A drone's satellite receiver, which also holds its compass, stands on a short mast away from the power leads. This part joins the two. The mast is an aluminium tube, 8 mm outside and 6 mm inside, that leans 15° from the vertical. Take the middle of its upper end as the datum, with x toward the lean. The receiver is 74 mm across, weighs 48 g and must sit level, centred at x 22 mm with its underside 14 mm above the datum. It has two M3 threads in its underside, at y ±16 mm. Its 3.5 mm cable comes up through the mast and enters its underside at x 3.75 mm, y 0. The compass heading must be set once and then hold against rotor vibration at about 40 Hz, and iron should be kept few and small nearby. It lives outdoors, and the order is 50 a year.

The load is only half a newton, so what matters is the angle: a level seat on a leaning tube. Printing gives that for nothing, and 50 a year would not pay for a mould. PA12 is non-magnetic and stands weather.

A 14 mm deep socket, bored 8.4 mm along the 15° lean, takes the mast with room for glue. Above it the body widens into a round platform, 54 mm across and 3 mm thick. That reaches both receiver screws with 11 mm to spare and stays hidden under the receiver. The screws come from below, through 3.4 mm holes.

A 6 mm passage carries on from the mast's bore and lets the cable out under the receiver. On the side of the socket, 7 mm below the tube's end, a boss holds a threaded insert for one M3 set screw. The fitter turns the head until the platform reaches straight out along the lean, tightens the screw, and the glue then sets without the head moving. That is the only heading at which the seat is level: each degree of turn away from it tips the receiver by a quarter of a degree. A small compass error that is left is therefore taken out in the flight controller's settings, not by turning the head.

The part in CadQuery (millimetres):

```python
"""Mast head. The origin is the mast's upper end; the platform is level."""

import cadquery as cq

CLEAR = {3: 3.4, 4: 4.5}  # clearance holes
PRINT_PLAY = 0.4
MAST_LEAD_HOLE = 6
MAST_D = 8
MAST_RAKE = 15
MAST_GRIP = 14
HEAD_H = 14
HEAD_T = 3
PUCK_X = 22
PUCK_SCREW_Y = 16
HEAD_SCREW_AT, HEAD_BOSS = (10, -7), 8

MAST_SOCKET_D = MAST_D + 5


def raked(body):
    """Lean a body, drawn on an upright mast, to the mast's rake."""
    return body.rotate((0, 0, 0), (0, 1, 0), MAST_RAKE)


platform = (
    cq.Workplane("XY", origin=(0, 0, HEAD_H - HEAD_T))
    .moveTo(PUCK_X - 3, 0)
    .circle(PUCK_SCREW_Y + 11)
    .pushPoints([(PUCK_X, side * PUCK_SCREW_Y) for side in (1, -1)])
    .circle(CLEAR[3] / 2)
    .extrude(HEAD_T)
)

neck_bottom = cq.Sketch().rect(18, 22).vertices().fillet(4)
neck_top = cq.Sketch().rect(24, 26).vertices().fillet(4)
neck = (
    cq.Workplane("XY")
    .placeSketch(
        neck_bottom.moved(cq.Location((0, 0, -4))),
        neck_top.moved(cq.Location((4, 0, HEAD_H - 1))),
    )
    .loft()
)

socket = cq.Workplane("XY").circle(MAST_SOCKET_D / 2).extrude(-MAST_GRIP)
screw_plane = cq.Workplane("YZ", origin=(0, 0, HEAD_SCREW_AT[1]))
# boss for a set screw, which holds the puck's heading
boss = screw_plane.circle(HEAD_BOSS / 2).extrude(HEAD_SCREW_AT[0])

screw_hole = (
    cq.Workplane("YZ", origin=(0, 0, HEAD_SCREW_AT[1]))
    .circle(4 / 2)
    .extrude(HEAD_SCREW_AT[0] + 2)
)
mast_hole = cq.Workplane("XY").circle((MAST_D + PRINT_PLAY) / 2).extrude(-MAST_GRIP)
lead_hole = (
    cq.Workplane("XY", origin=(0, 0, -1))
    .circle(MAST_LEAD_HOLE / 2)
    .extrude(2 * HEAD_H + 1)
)

result = (
    platform.union(neck)
    .union(raked(socket))
    .union(raked(boss))
    .cut(raked(screw_hole))
    .cut(raked(mast_hole))
    .cut(raked(lead_hole))
)
```
